One of four legs on a small drone. This is its outboard half; a separate cover closes the inboard side. Take u outboard from the rotor axis, v across, z up from the ground, in mm.
- The pod's flat floor is at z 85. It has 3.1 mm holes at (11, ±5), and 1.6 mm pilots 5.3 deep for 2 mm screws at (3, ±8.5).
- The joint with the cover runs through u 28.3, 24.5, 15.3, 7 and −2 at z 7, 26, 52, 67 and 85. Half widths there are 7, 9.9, 12.6, 13.8 and 16.
- The cover's 6 mm tubes end at u 28.2 (z 12) and 11.7 (z 62); 2 mm screws come outboard through them.
- Guard screws at (8, ±16.7) stay reachable from below.
- Loads at the foot, u 29: 20 N up, or 10 N along v.
- It is replaced with a screwdriver. Yearly need: 120,000.

Sideways load settles the top joint. At the foot, 10 N acts 85 mm below the pod and gives 850 N mm, so the two screws, 17 mm apart, see 50 N at most. They pass a shelf about 2.2 mm thick, nearly twice the 1.2 mm wall.

The same force stands 18 mm outboard of the pod's holes and twists the leg. Two pegs, 3 mm in diameter and 3 mm high, take that: 183 N mm over 10 mm is 18 N each, under 3 MPa. The screw holes are 2.3 mm, so the pegs do the locating. Their ends are chamfered to find the holes.

The leg is moulded in ABS as an open half shell that the cover turns into a tube. It narrows downward with the bending moment and closes in a rounded foot. Two bosses inside take the cover's screws and end where its tubes meet them.

CAD program (CadQuery, mm):

```python
"""Leg."""

import math
import cadquery as cq

WALL = 1.2
POD_FLOOR = 85
LEG_ROWS = [(0, 7, 23.2, 28.3, 35.4), (12, 8.1, 22.2, 27.4, 36.2), (26, 9.9, 19, 24.5, 36), (40, 11.4, 14, 20, 34), (52, 12.6, 8, 15.3, 31.3), (61, 13.3, 1.5, 10.7, 28.7),
            (67, 13.8, -6, 7, 26.6), (71, 14.1, -13.5, 4.7, 25), (74, 14.4, -21.5, 3, 23.6), (77, 14.7, -26.7, 1.5, 22.2), (80, 15.1, -28.7, 0.2, 20.8), (POD_FLOOR, 16, -30, -2, 18.3)]
FOOT_DEPTH = 7
LEG_SCREWS = ((12, 26.7), (62, 10.2))  # height and the head's seat
LEG_FIX, LEG_SHELF = (3, 8.5), 2.2  # screws through a shelf into the pod
LEG_PEG, LEG_PEG_D, LEG_PEG_H = (11, 5), 3, 3  # two pegs plug into the pod's floor and take the shear
PLATE = 1.5
PILOT = 1.6
CLEAR = 2.3
BOSS = 4.6
TUBE = 6.6
LEG_PLANE = cq.Plane(origin=(0, 0, 0), xDir=(0, 0, 1), normal=(1, 0, 0))


def across(point):
    """A point (u, v), and its twin at (u, -v)."""
    return [point, (point[0], -point[1])]


def rod(start, end, d, draft=0.0):
    """A round bar in any direction; with draft it narrows toward its end."""
    start = cq.Vector(start)
    way = cq.Vector(end) - start
    if draft:
        return cq.Solid.makeCone(d / 2, d / 2 - way.Length * math.tan(math.radians(draft)), way.Length, start, way)
    return cq.Solid.makeCylinder(d / 2, way.Length, start, way)


def section(x, y0, y1, z1, n_top, mid, slope):
    """The upper half of a superellipse across X, which leans in from its widest line at mid by slope."""
    y, half = (y0 + y1) / 2, (y1 - y0) / 2
    high = z1 - mid
    lean = min(slope * abs(high), 0.6 * half)
    turns = [k * math.pi / 400 for k in range(401)]
    rise = [abs(math.sin(t)) ** (2 / n_top) if 0 < k < 400 else 0 for k, t in enumerate(turns)]
    fine = [cq.Vector(x, y + (half - lean * r) * math.copysign(abs(math.cos(t)) ** (2 / n_top), math.cos(t)), mid + high * r) for t, r in zip(turns, rise)]
    run = [0]
    for a, b in zip(fine, fine[1:]):
        run.append(run[-1] + (b - a).Length)
    stops = [run[-1] * k / 12 for k in range(1, 12)]
    spots = [(max(i for i, r in enumerate(run) if r <= s), s) for s in stops]
    points = [fine[0], *(fine[i] + (fine[i + 1] - fine[i]) * ((s - run[i]) / (run[i + 1] - run[i])) for i, s in spots), fine[-1]]
    ways = [cq.Vector(0, -lean, way * high).normalized() * (run[-1] / 12) for way in (1, -1)]
    return cq.Wire.assembleEdges([
        cq.Edge.makeSpline(points, ways, parameters=list(range(13)), scale=False),
        cq.Edge.makeLine(cq.Vector(x, y0, mid), cq.Vector(x, y1, mid)),
    ])


def domed(row, depth):
    """Rows that close an end over depth."""
    x, y0, y1, z0, z1, n_top, mid = row
    return [(x + depth * (1 - math.sqrt(1 - f * f)), y0 * f, y1 * f, mid + (z0 - mid) * f, mid + (z1 - mid) * f, n_top, mid)
            for f in (0.12, 0.2, 0.3, 0.4, 0.5, 0.6, 0.7, 0.8, 0.87, 0.93, 0.97, 0.99, 1)]


def even(rows, count):
    """Rows at even steps, on curves that pass through the given ones and never overshoot them."""
    steps = [math.hypot(b[0] - a[0], max(abs(v - u) for u, v in zip(a[1:5], b[1:5]))) for a, b in zip(rows, rows[1:])]
    rates = [[(v - u) / h for u, v in zip(a, b)] for a, b, h in zip(rows, rows[1:], steps)]
    slopes = [rates[0], *([2 * p * q / (p + q) if p * q > 0 else 0 for p, q in zip(a, b)] for a, b in zip(rates, rates[1:])), rates[-1]]
    out = []
    for i in range(count):
        s, k = i * sum(steps) / (count - 1), 0
        while k < len(steps) - 1 and s > steps[k]:
            s, k = s - steps[k], k + 1
        t, h = s / steps[k], steps[k]
        out.append([(1 + 2 * t) * (1 - t) ** 2 * a + t * (1 - t) ** 2 * h * p + t * t * (3 - 2 * t) * b + t * t * (t - 1) * h * q
                    for a, b, p, q in zip(rows[k], rows[k + 1], slopes[k], slopes[k + 1])])
    return out


def hollowed(rows, wall):
    """The rows of the room inside a wall."""
    near = [(rows[max(k - 1, 0)], rows[min(k + 1, len(rows) - 1)]) for k in range(len(rows))]
    return [(r[0], *(r[i] + wall * math.hypot(1, (b[i] - a[i]) / (b[0] - a[0])) * (1 if i % 2 else -1) for i in range(1, 5)), *r[5:]) for r, (a, b) in zip(rows, near)]


def half_body(rows, past, at):
    """The upper half of a smooth solid through rows; a room reaches past the widest line."""
    near = [(rows[max(k - 1, 0)], rows[min(k + 1, len(rows) - 1)]) for k in range(len(rows))]
    steep = [min(math.hypot(1, (b[2] - a[2]) / (b[0] - a[0])), 4) for a, b in near]
    return cq.Solid.makeLoft([
        section(x, y0, y1, z1, n_top, mid - past, math.tan(math.radians(1.5)) * s).moved(at.location)
        for (x, y0, y1, _, z1, n_top, mid), s in zip(rows, steep)
    ])


def leg_rows(wall=0.0):
    first, *middle, last = hollowed([(z, -w, w, inner, outer, 2.2, seam) for z, w, inner, seam, outer in LEG_ROWS], wall)
    return even([*domed((first[0] + wall, *first[1:]), FOOT_DEPTH - wall), *middle, (last[0] + bool(wall), *last[1:])], 30)


def leg_form(wall=0.0):
    """The outboard half of a leg."""
    return cq.Workplane(obj=half_body(leg_rows(wall), int(bool(wall)), LEG_PLANE))


shelf = (
    cq.Workplane("XZ")
    .polyline([
        (-5, POD_FLOOR - LEG_SHELF + 0.08),
        (25, POD_FLOOR - LEG_SHELF - 0.22),
        (25, POD_FLOOR + 2),
        (-5, POD_FLOOR + 2),
    ])
    .close()
    .extrude(20, both=True)
)
room = leg_form(WALL).cut(shelf)
for z, seat in LEG_SCREWS:
    room = room.cut(rod((45, 0, z), (seat - 4, 0, z), BOSS + 0.4, 0.6))

leg = leg_form().cut(room)
for z, seat in LEG_SCREWS:
    leg = leg.cut(rod((seat - 5, 0, z), (seat + PLATE, 0, z), TUBE + 0.4))
    leg = leg.cut(rod((seat + PLATE, 0, z), (seat + (7.5 if z < 30 else 11), 0, z), PILOT, 0.6))

pod_floor = cq.Workplane("XY", origin=(0, 0, POD_FLOOR))
leg = (
    leg.copyWorkplane(pod_floor)
    .pushPoints(across(LEG_PEG))
    .circle(LEG_PEG_D / 2)
    .extrude(LEG_PEG_H)
    .edges(">Z")
    .chamfer(0.5)
)
leg = (
    leg.copyWorkplane(pod_floor)
    .pushPoints(across(LEG_FIX))
    .hole(CLEAR, LEG_SHELF + 0.5)
)

result = leg
```
